If a robot's lift overruns its upper limit, a rubber-like buffer on each side must catch the carriage. The buffers hang from the mast's steel head plate, and this part carries one of them. Heights are measured down from the plate's underside.

- The carriage's top edge must first touch the buffer at 120 mm.
- The buffer is 25 mm across and 30 mm long, with an M6 stud 10 mm long.
- It gives 12 mm at 3 kN.
- A sensor flag on the carriage rises 17 mm behind the buffer's axis, to 80 mm below the plate when the buffer is fully pressed.
- The head plate is 4 mm mild steel, welded and painted as one unit.
- Two per robot, 400 a year.

The touch point fixes the length: 120 - 30 = 90 mm. The diameter is free between the buffer's 25 mm, which should be backed over its whole face, and the flag 17 mm from the axis. Round bar of 25 mm does both and leaves 4.5 mm to the flag.

Solid S235 is sawn to length and welded to the plate. The load is small for it, 3,000 / 491 mm² = 6 MPa, so strength would allow a tube. A tube would need a separate threaded plug for the stud, and solid bar takes the thread directly. The M6 hole is blind and threaded 15 mm deep, so the 10 mm stud goes fully home and the buffer seats flat. Nothing else is machined.

The model, in FreeCAD:

```python
"""Stop post. z = 0 is the face on which the buffer seats; the head plate's underside lies at z = 90."""

import FreeCAD as App
import Part
from FreeCAD import Vector

PITCH = {2: 0.4, 3: 0.5, 4: 0.7, 5: 0.8, 6: 1, 8: 1.25, 10: 1.5, 16: 2, 22: 1.5}
BUFFER_D = 25
STOP_POST_L = 90


def holes(shape, points, d, depth):
    return shape.cut([Part.makeCylinder(d / 2, depth, p, Vector(0, 0, 1)) for p in points])


def blind_taps(shape, points, m, depth):
    shape = holes(shape, points, m, depth)
    return holes(shape, points, round(m - PITCH[m] + 0.01, 1), depth + 2 * PITCH[m])


post = Part.makeCylinder(BUFFER_D / 2, STOP_POST_L)
post = blind_taps(post, [Vector(0, 0, 0)], 6, 15)

result = post
Part.show(result)
```
